The hopper of a fruit crusher has four walls, welded at the corners. This one faces along the two roller shafts. Heights are from the hopper's seat on the frame, and widths from the wall's middle.

- The lower part is upright to 45 mm, between end walls 164 mm apart. Above that the end walls flare at 30° to a rim at 208 mm.
- Two shafts pass through, 28 mm to each side at 16 mm height, in rings 25 mm across. The hopper lifts straight off them.
- Frame members at ±81.5 mm must locate the hopper.
- A wooden bar, 28 mm wide, crosses the mouth. Its end lies 11 mm below the rim's top and is screwed from below, 95.5 mm out from the upright part's inner face. It brings 75 N down, or up to 150 N when the hand presses at that end.
- Fruit, acid juice, bare hands at the rim.
- 8,000 a year.

Stainless 304 sheet, 0.91 mm thick, is laser cut and bent on a press brake, so the slots, flare, rim and bar seat all come from one blank.

Two slots, 29 mm wide and open at the bottom, straddle the rings with 2 mm to spare. Below the seat a 4 mm skirt drops between the frame members with 1 mm of play at each side.

The wall flares at 30° to meet its neighbours. The rim is folded back in an open hem, so no cut edge points up at the hand. Raw cuts remain along the hem's lower edge, where fingers curl under the rim to lift the hopper, at the hem's ends, which stand open at the corners, and round the ear under the bar. Left square, these would be sharp to a bare hand, so they are rounded by 0.3 mm on both faces of the flat blank, before the fold makes the hem's inner face hard to reach. The corner edges below the hem stay square, so that the weld seam closes.

A 28.5 mm notch in the rim keys the bar sideways. In it a 26 mm ear is bent out level, with a 4 mm screw hole. With 75 N at the screw, 8.2 mm out from the foot of the bend, a free ear sees about 171 MPa against a yield of 205. At 150 N it would be past yield unless the bar stiffens it, so this needs a test.

The part in FreeCAD (millimetres):

```python
"""Side wall."""

import FreeCAD as App
import Part
from FreeCAD import Vector
from math import cos, radians, sin

CROSS_GAP = 163
CROSS_DROP = 2
CENTRES = 56
AXIS_H = 14
SLEEVE_D = 25
SHEET, BEND_R, HEM = 0.91, 0.91, 6
HEM_R = BEND_R  # an open hem, as the brake bends no tighter than one thickness
THROAT_X, THROAT_Y, THROAT_H, FLARE, SLOPE = 164, 124, 45, 30, 186
SLOT_W = SLEEVE_D + 4
SKIRT = 4
SKIRT_PLAY = 1
KNEE = BEND_R + SHEET
SKIRT_W = CROSS_GAP - 2 * SKIRT_PLAY
SPREAD = KNEE * (1 - cos(radians(FLARE))) + SLOPE * sin(radians(FLARE))
RIM_R = HEM_R + SHEET
RIM_TOP = THROAT_H + (KNEE - RIM_R) * sin(radians(FLARE)) + SLOPE * cos(radians(FLARE)) + RIM_R
BAR_W = 28
BAR_UNDER = 11
NOTCH_W, EAR_W, EAR_LEN = BAR_W + 0.5, 26, 11  # each end lies in a notch of the rim, on an ear bent out of the wall
BAR_SCREW_Y = 157.5
EAR_HOLE = 4
EDGE_R = 0.3  # on raw cuts in reach of bare hands, rounded on both faces of the flat blank
EAR_AT = (RIM_TOP - BAR_UNDER - THROAT_H - KNEE) / cos(radians(FLARE))
EAR_Y = THROAT_Y / 2 + KNEE + EAR_AT * sin(radians(FLARE))
WHEEL_D = 408
AXIS_Z = WHEEL_D / 2
RAIL_TOP = AXIS_Z - AXIS_H
SEAT_Z = RAIL_TOP - CROSS_DROP
WALL_PLANE = App.Placement(Vector(0, 0, 0), App.Rotation(Vector(0, 1, 1), 180))  # x to -X, y to Z, z to Y


def placed(shape, plane):
    """The shape moved from the XY plane to the given plane."""
    return shape.transformed(plane.toMatrix())


def mirrored(half):
    """A symmetric outline from its right half."""
    return [*half, *((-x, y) for x, y in reversed(half))]


def flange(half, t=SHEET):
    """A symmetric flat of sheet on the XY plane, from the right half of its outline."""
    points = [Vector(x, y, 0) for x, y in mirrored(half)]
    return Part.Face(Part.makePolygon(points + points[:1])).extrude(Vector(0, 0, t))


def slot(x, y, length, width):
    """The face of a round-ended slot along y, centred on x, y."""
    r, h = width / 2, (length - width) / 2
    a, b = Vector(x + r, y - h, 0), Vector(x + r, y + h, 0)
    c, d = Vector(x - r, y + h, 0), Vector(x - r, y - h, 0)
    edges = [
        Part.LineSegment(a, b).toShape(),
        Part.Arc(b, Vector(x, y + h + r, 0), c).toShape(),
        Part.LineSegment(c, d).toShape(),
        Part.Arc(d, Vector(x, y - h - r, 0), a).toShape(),
    ]
    return Part.Face(Part.Wire(edges))


def fold(plane, at, width, angle, r=BEND_R, t=SHEET):
    """A bend that starts at y = at on the plane, and the plane of the flat beyond it."""
    w = width / 2
    points = [Vector(-w, at, 0), Vector(w, at, 0), Vector(w, at, t), Vector(-w, at, t)]
    section = Part.Face(Part.makePolygon(points + points[:1]))
    bend = section.revolve(Vector(0, at, r + t), Vector(1, 0, 0), angle)
    a = radians(angle)
    end = Vector(0, at + (r + t) * sin(a), (r + t) * (1 - cos(a)))
    beyond = plane.multiply(App.Placement(end, App.Rotation(Vector(1, 0, 0), angle)))
    return placed(bend, plane), beyond


def side_throat():
    """An upright plate with two slots that straddle the shafts."""
    half = [(SKIRT_W / 2 - 1, -SKIRT), (SKIRT_W / 2, 1 - SKIRT), (SKIRT_W / 2, KNEE), (THROAT_X / 2, KNEE), (THROAT_X / 2, THROAT_H)]
    plate = flange(half)
    for x in (-CENTRES / 2, CENTRES / 2):
        opening = slot(x, AXIS_Z - SEAT_Z - THROAT_H / 2, THROAT_H + SLOT_W, SLOT_W)
        plate = plate.cut(opening.extrude(Vector(0, 0, SHEET)))
    return placed(plate, WALL_PLANE)


def rim_notch(plane):
    """The notch for the hand bar, from the root of the ear up, with a round-ended relief on each side of the ear."""
    relief = (NOTCH_W - EAR_W) / 2
    notch = Part.makeBox(NOTCH_W, 3 * BAR_UNDER, 2 * HEM, Vector(-NOTCH_W / 2, EAR_AT, -HEM))
    for x in (-(EAR_W + relief) / 2, (EAR_W + relief) / 2):
        end = slot(x, EAR_AT, SHEET + relief, relief).extrude(Vector(0, 0, 2 * HEM))
        notch = notch.fuse(end.translated(Vector(0, 0, -HEM)))
    return placed(notch.removeSplitter(), plane)


def rounded(flat):
    """The flat with its raw cuts rounded on both faces, all but its root at the bend."""
    cuts = [e for e in flat.Edges if e.BoundBox.ZLength < SHEET / 2 and e.CenterOfMass.y > EDGE_R]
    return flat.makeFillet(EDGE_R, cuts)


def rounded_bend(bend):
    """The bend with the arcs at its two ends rounded."""
    return bend.makeFillet(EDGE_R, [e for e in bend.Edges if isinstance(e.Curve, Part.Circle)])


def ear_flat(plane):
    flat = Part.makeBox(EAR_W, EAR_LEN, SHEET, Vector(-EAR_W / 2, 0, 0))
    corners = [e for e in flat.Edges if e.BoundBox.ZLength > SHEET / 2 and e.CenterOfMass.y > EAR_LEN / 2]
    flat = flat.makeFillet(3, corners)
    hole = Part.makeCylinder(EAR_HOLE / 2, SHEET, Vector(0, BAR_SCREW_Y - EAR_Y, 0))
    return placed(rounded(flat).cut(hole), plane)


def hopper_wall(throat, width):
    """The throat, the flared wall and its hemmed rim, and the plane of the flared wall."""
    rim = width + 2 * SPREAD
    knee, slope = fold(WALL_PLANE, THROAT_H, width, FLARE)
    hem_bend, hem = fold(slope, SLOPE, rim, 180, HEM_R)
    body = (
        throat
        .fuse(knee)
        .fuse(placed(flange([(width / 2, 0), (rim / 2, SLOPE)]), slope))
        .fuse(rounded_bend(hem_bend))
        .fuse(placed(rounded(flange([(rim / 2, 0), (rim / 2 - HEM / 2, HEM)])), hem))
    )
    return body.removeSplitter(), slope


wall, slope = hopper_wall(side_throat(), THROAT_X)
ear_bend, ear = fold(slope, EAR_AT, EAR_W, 90 - FLARE)

result = wall.cut(rim_notch(slope)).fuse(rounded_bend(ear_bend)).fuse(ear_flat(ear)).removeSplitter()
Part.show(result)
```
